Sand gets thrown about on the deck of a small robot excavator, and its control board lies there with the sockets facing up. Design the cover. Datum: the middle of the board's underside; x forward, y outboard, z up, in mm.

- Board: 88 x 44, 1.6 thick, on M3 standoffs at x = ±40, y = ±18. The threads of the front pair are free for the cover.
- Leads rise to z = 28 before they turn.
- Most leave inboard between x = −50 and −30; one thin lead leaves inboard near x = 19, below z = 12. The leads of servos, battery and computer leave to the rear.
- A deck rim (outboard) and a rib (inboard) have their tops at z = 1. The rib runs only forward of x = −19. The deck ends at y = 26 and x = 50; servos stand behind x = −53.
- The board warms up and needs air.
- People will lean on it.
- Ten a year; removable with one hand tool.

The roof's underside is at z = 29.5, just over the leads at 28. Walls of 2 mm close the front and both sides, and the rear is open, so the rear leads and air pass where thrown sand is least likely to fall straight in.

The inboard wall has two notches: a tall one from x = −52 to −28 for the bundle, and one 7 mm wide and up to z = 12 for the thin lead. The hood can then be lifted without unplugging anything.

Two 7 mm posts stand on the board over the front standoffs. Long M3 screws go through them from above and clamp board and hood together. That leaves 92 mm of hood reaching back unsupported, so the walls stop at z = 1.3, only 0.3 mm above rim and rib. When someone leans on it, it settles there and not on the sockets, except at the rear inboard corner. There the rib has ended, the tall notch has taken the wall, and the roof hangs free. A hand's 100 N on that corner acts 22 mm from the line, 53 mm long, along which the roof would fold. In a roof of 2 mm, like the walls, that makes 2200 N mm / (53 x 2² / 6 mm³) = 62 MPa, and printed nylon yields at some 45 MPa. The roof is therefore 4 mm thick, which brings this down to 16 MPa. The screws' heads sit in counterbores 6.5 mm wide and 2 mm deep, so that screws 35 mm long reach 3.5 mm into the standoffs; from the top of the roof they would reach only 1.5 mm.

Printed nylon gives posts, walls and notches in one piece, without a mould.

The model, in FreeCAD:

```python
"""Board hood. Sheds spilled sand off the control board. It stands on two posts over the board's front standoffs, and is open toward the servos for leads and air."""

import FreeCAD as App
import Part
from FreeCAD import Vector

CLEAR = {2: 2.4, 2.5: 2.9, 3: 3.4, 4: 4.5}  # ISO 273 medium
CORNER = 3.5  # radius of the hood's front corners
BODY_TOP = 54
RING_H = 12
SLEW_FLANGE = 4
RING_LOW = BODY_TOP + SLEW_FLANGE
SLEW_HUB_T = 4
DECK_LOW = RING_LOW + RING_H + SLEW_HUB_T
FLOOR = DECK_LOW + 4
RIM_TOP = DECK_LOW + 10
LID_T = 2
ROOF_T = 4  # its rear inboard corner hangs free, and must bear a hand
HEAD_SEAT = (6.5, 2)  # counterbores for the screws' heads: width, depth
BOARD_T = 1.6
STANDOFF_H = 5
BOARD_HOLES = [(x, y) for x in (-40, 40) for y in (-18, 18)]
BOARD_HOOD_X, BOARD_HOOD_Y, BOARD_HOOD_H = (-52, 49.5), (-24.5, 26), 33.5  # from the middle of the board's underside
BOARD_HOOD_WAYS = [(-52, -28, BOARD_HOOD_H - ROOF_T), (17, 24, 12)]  # notches for leads in its inner wall: from, to, height


def on(points, z):
    return [Vector(x, y, z) for x, y in points]


def block(xs, ys, zs):
    """A box between two x, two y and two z."""
    return Part.makeBox(*[abs(b - a) for a, b in (xs, ys, zs)], Vector(min(xs), min(ys), min(zs)))


def boss(places, d, height):
    return [Part.makeCylinder(d / 2, height, p) for p in places]


def holes(places, d, depth):
    """Holes down into a face that looks up."""
    return [Part.makeCylinder(d / 2, depth, p - Vector(0, 0, depth)) for p in places]


(rear, front), (inner, outer), low = BOARD_HOOD_X, BOARD_HOOD_Y, RIM_TOP - FLOOR - STANDOFF_H + 0.3

part = block(BOARD_HOOD_X, BOARD_HOOD_Y, (low, BOARD_HOOD_H))
part = part.makeFillet(CORNER, [e for e in part.Edges if all(abs(v.X - front) < 1e-4 for v in e.Vertexes)
                                and abs(e.Vertexes[0].Z - e.Vertexes[-1].Z) > 1])
part = part.makeChamfer(0.8, [e for e in part.Edges if e.CenterOfMass.z > BOARD_HOOD_H - 1e-4])
part = part.cut(block((rear, front - LID_T), (inner + LID_T, outer - LID_T), (low, BOARD_HOOD_H - ROOF_T)))
for start, end, height in BOARD_HOOD_WAYS:
    part = part.cut(block((start, end), (inner, inner + LID_T), (low, height)))
part = part.fuse(boss(on(BOARD_HOLES[2:], BOARD_T), 7, BOARD_HOOD_H - BOARD_T)).removeSplitter()
part = part.cut(holes(on(BOARD_HOLES[2:], BOARD_HOOD_H), CLEAR[3], BOARD_HOOD_H))
part = part.cut(holes(on(BOARD_HOLES[2:], BOARD_HOOD_H), *HEAD_SEAT))

result = part.removeSplitter()
Part.show(result)
```
